This is the inboard half of a toy-sized gearmotor's housing, 80,000 a year, closed by a lid on a plane through the motor's axis. From the output axis on that plane, with the motor towards -x: the motor (20.1 mm across, 15.1 over its flats, boss 6.1 mm) has its front at x = -26.2; a 2 mm gear pin stands at x = -12 and reaches 8.3 mm deep; M3 fixing bolts pass at x = -20.5, 8.75 mm each side. The output shaft, about 5.5 mm, loads its bearing with up to 6 N. A crown gear 17.2 mm across turns on the pin, its disc's back 4.7 mm deep and its hub's end 6.0 mm; a gear 18.8 mm across turns on the shaft, its face 1.5 mm deep. An elastic strap with a 3.2 × 4.4 mm eye at x = -32.3 holds the motor. Between mounting plates the half is 9.4 mm deep and 23 mm wide.

Everything opens towards the joint plane or straight away from it, so one half moulds in a plain two-plate tool. ABS holds its size well enough for gear centres, and at 80,000 a year the mould pays. Walls are 1.3 mm, about 1.1 mm round the motor, with 0.6° draft, and inside corners are rounded.

A column round the pin carries the crown gear's hub. A boss round the shaft supports the other gear's face; it is cut back towards the pin, because the crown gear comes within 3.4 mm of the output axis. Only the outer 3.5 mm of the bore bears: 6 N over 5.4 × 3.5 mm is 0.3 MPa. The rest is relieved.

A flat-sided collar surrounds the first 11 mm of the motor with 0.1 mm of play a side, and a hook 1.3 mm high takes the strap. Two dowels locate the lid and two 1.36 mm pilot holes take its tapping screws. A small lug with a 2 mm hole stands at the front.

CAD program (CadQuery, mm):

```python
"""Gearbox case."""

import math
import cadquery as cq

DRAFT = 0.6  # degrees, on moulded walls
DECK_HOLE = 3.2
BOX_FRONT, BOX_BACK, BOX_W, BOX_T, BOX_R = 11.3, 26.2, 23, 18.8, 5
BOX_WALL = 1.3
BOX_FILLET, BOX_CORNER_R = BOX_WALL / 2, 0.9  # inside: at the foot of walls and bosses, and where two walls meet
BOLT_X = -20.5
BOLT_PITCH = 17.5
COLLAR_L, COLLAR_D, COLLAR_T = 11, 22.6, 17.4
HOOK_X, HOOK = -32, (2.6, 4, 1.3)
LUG_L, LUG_W, LUG_T, LUG_HOLE = 5, 5, 2.8, 2
CASE_SCREW = (-23.6, 6)
DOWEL, DOWEL_D = (8, 8.2), 1.2  # sets the lid to the case
BOLT_BOSS, DOWEL_BOSS = [(-22.4, 4.1), (-20.2, 5.8), (-17.8, 7.2)], [(6.4, 7.6), (7.4, 6.6)]  # where the corner bosses face the gears
SMALL_SCREW = 1.7
SHAFT_D = 5.4
SHAFT_OUT = 9
SEAT_L = 8
SHOULDER_Z = BOX_T / 2 + SHAFT_OUT - SEAT_L
RUNNING_PLAY = 0.2
MOTOR_D = 20.1
MOTOR_FLATS = 15.1
MOTOR_BOSS = 6.1
MODULE = 0.5
STAGES = [(10, 32), (12, 36), (18, 30), (12, 36)]
PIN_X = -MODULE * sum(STAGES[1]) / 2
PIN_D = 2
PIN_Z = -8.3
CROWN_Z = (-6, -4.7, -3.4, -2.2)
CROWN_SEAT = 0.03
SECOND_Z = (-1.5, 0.8, 5.6)
OUTPUT_Z = (5.7, 7.8)
END_PLAY = 0.15
GEAR_ROOM = BOX_T / 2 - BOX_WALL


def pairs(x, y):
    return [(x, y), (x, -y)]


def journal(z):
    """The output shaft's radius, which grows by its draft from each shoulder to the gear."""
    return SHAFT_D / 2 + math.tan(math.radians(DRAFT)) * (SHOULDER_Z + (z if z <= OUTPUT_Z[0] else -z))


def half_barrel(diameter, flats, start, length):
    """Half of a flat-sided barrel along -x, above z = 0, with draft on its ends."""
    y, z = math.sqrt(diameter**2 - flats**2) / 2, flats / 2
    ends = (
        cq.Workplane("XY", origin=(start - length / 2, 0, 0))
        .rect(length, diameter + 2)
        .extrude(flats, taper=DRAFT)
    )
    return (
        cq.Workplane("YZ", origin=(start + 1, 0, 0))
        .moveTo(y, -z)
        .threePointArc((diameter / 2, 0), (y, z))
        .lineTo(-y, z)
        .threePointArc((-diameter / 2, 0), (-y, -z))
        .close()
        .extrude(-length - 2)
        .intersect(ends)
    )


def motor_cradle():
    """Its rounded corners clear those of the can."""
    cradle = half_barrel(MOTOR_D + 0.2, MOTOR_FLATS + 0.2, -BOX_BACK, COLLAR_L + 1)
    cradle = cradle.edges("|X").edges(">Z").fillet(BOX_CORNER_R)
    return cradle.faces(">X").edges("not <Z").fillet(BOX_FILLET)


def room_outline(z):
    """The gear room's wall at height z, drawn in by its draft, with each corner rounded about a fixed centre."""
    back, front, side = BOX_WALL - BOX_BACK, BOX_FRONT - BOX_WALL, BOX_W / 2 - BOX_WALL
    wall = [(back, BOLT_BOSS[0][1]), *BOLT_BOSS, (BOLT_BOSS[-1][0], side), (DOWEL_BOSS[0][0], side), *DOWEL_BOSS, (front, DOWEL_BOSS[-1][1])]
    points = [cq.Vector(x, y) for x, y in [(x, -y) for x, y in wall] + wall[::-1]]
    sides = [(b - a).normalized() for a, b in zip(points, points[1:] + points[:1])]
    inward = [cq.Vector(-s.y, s.x) for s in sides]
    inset = z * math.tan(math.radians(DRAFT))

    plan = cq.Workplane("XY", origin=(0, 0, z))
    for i, point in enumerate(points):
        n1, n2 = inward[i - 1], inward[i]
        r = math.copysign(BOX_CORNER_R, n1.cross(n2).z)  # negative at the corners that point into the room
        centre = point + (n1 + n2) * (r / (1 + n1.dot(n2)))
        start, middle, end = [
            (centre + n * (inset - r)).toTuple()[:2] for n in (n1, (n1 + n2).normalized(), n2)
        ]
        plan = plan.lineTo(*start) if i else plan.moveTo(*start)
        plan = plan.threePointArc(middle, end)
    return plan.close().val()


def gearbox_half():
    """What case and lid share. The joint face lies on z = 0."""
    room = cq.Workplane(obj=cq.Solid.makeLoft([room_outline(0), room_outline(GEAR_ROOM)], True))
    room = room.faces(">Z").edges().fillet(BOX_FILLET)

    half = (
        cq.Workplane("XY")
        .moveTo(-BOX_BACK, -BOX_W / 2)
        .lineTo(BOX_FRONT - BOX_R, -BOX_W / 2)
        .tangentArcPoint((BOX_R, BOX_R))
        .lineTo(BOX_FRONT, BOX_W / 2 - BOX_R)
        .tangentArcPoint((-BOX_R, BOX_R))
        .lineTo(-BOX_BACK, BOX_W / 2)
        .close()
        .extrude(BOX_T / 2, taper=DRAFT)
        .faces(">Z")
        .edges()
        .fillet(0.4)
    )
    hook = cq.Workplane("XY", origin=(HOOK_X, 0, COLLAR_T / 2)).box(*HOOK, centered=(True, True, False))
    lug = (
        cq.Workplane("XY", origin=(BOX_FRONT + LUG_L / 2 - 0.5, 0, 0))
        .box(LUG_L + 1, LUG_W, LUG_T / 2, centered=(True, True, False))
    )
    lug_hole = cq.Workplane("XY").center(BOX_FRONT + LUG_L / 2, 0).circle(LUG_HOLE / 2).extrude(BOX_T, both=True)
    motor_boss = cq.Workplane("YZ", origin=(-BOX_BACK, 0, 0)).circle((MOTOR_BOSS + 0.1) / 2).extrude(2, both=True)
    half = (
        half.union(half_barrel(COLLAR_D, COLLAR_T, 0.5 - BOX_BACK, COLLAR_L + 0.5))
        .union(hook)
        .union(lug)
        .cut(lug_hole)
        .cut(room)
        .cut(motor_cradle())
        .cut(motor_boss)  # centres the motor's boss
    )
    for x, y in pairs(BOLT_X, BOLT_PITCH / 2):
        half = half.cut(cq.Solid.makeCone(DECK_HOLE / 2 + 0.05, DECK_HOLE / 2 - 0.05, BOX_T / 2, cq.Vector(x, y, 0)))
    return half


def make_gearbox_case():
    """The inboard half; it is fitted upside down."""
    pin_boss = GEAR_ROOM + CROWN_Z[0] - CROWN_SEAT
    bearing = GEAR_ROOM + SECOND_Z[0] - END_PLAY
    case = (
        gearbox_half()
        .union(cq.Workplane("XY", origin=(PIN_X, 0, GEAR_ROOM)).circle(2.2).extrude(-pin_boss))
        .union(cq.Workplane(obj=cq.Solid.makeCone(4.3, 4.4, bearing, cq.Vector(0, 0, GEAR_ROOM - bearing))))  # bearing, and thrust face of the second gear
    )
    # the feet of both bosses
    case = (
        case.edges("%CIRCLE")
        .filter(lambda e: abs(e.Center().z - GEAR_ROOM) < 1e-3 and e.radius() > 2)
        .fillet(BOX_FILLET)
    )
    case = (
        case.cut(cq.Workplane("XY", origin=(-5, 0, 0)).rect(7, 10).extrude(0.6 - CROWN_Z[1], taper=DRAFT))  # cut back for the crown gear
        .cut(cq.Solid.makeCone(journal(0) + RUNNING_PLAY / 2, journal(-BOX_T / 2) + RUNNING_PLAY / 2, BOX_T / 2))
        .cut(cq.Solid.makeCone(journal(0) + 0.3, journal(0) + 0.2, 1.2 - CROWN_Z[1]))
        .cut(cq.Workplane("XY").center(PIN_X, 0).circle(PIN_D / 2 + 0.02).extrude(0.1 - PIN_Z))
        .cut(cq.Workplane("XY").pushPoints(pairs(*CASE_SCREW)).circle(0.4 * SMALL_SCREW).extrude(7.4))
    )
    for x, y in pairs(*DOWEL):
        case = case.union(cq.Workplane(obj=cq.Solid.makeCone(DOWEL_D / 2 - 0.15, DOWEL_D / 2, 1.6, cq.Vector(x, y, -1.6))))
    return case


result = make_gearbox_case()
```
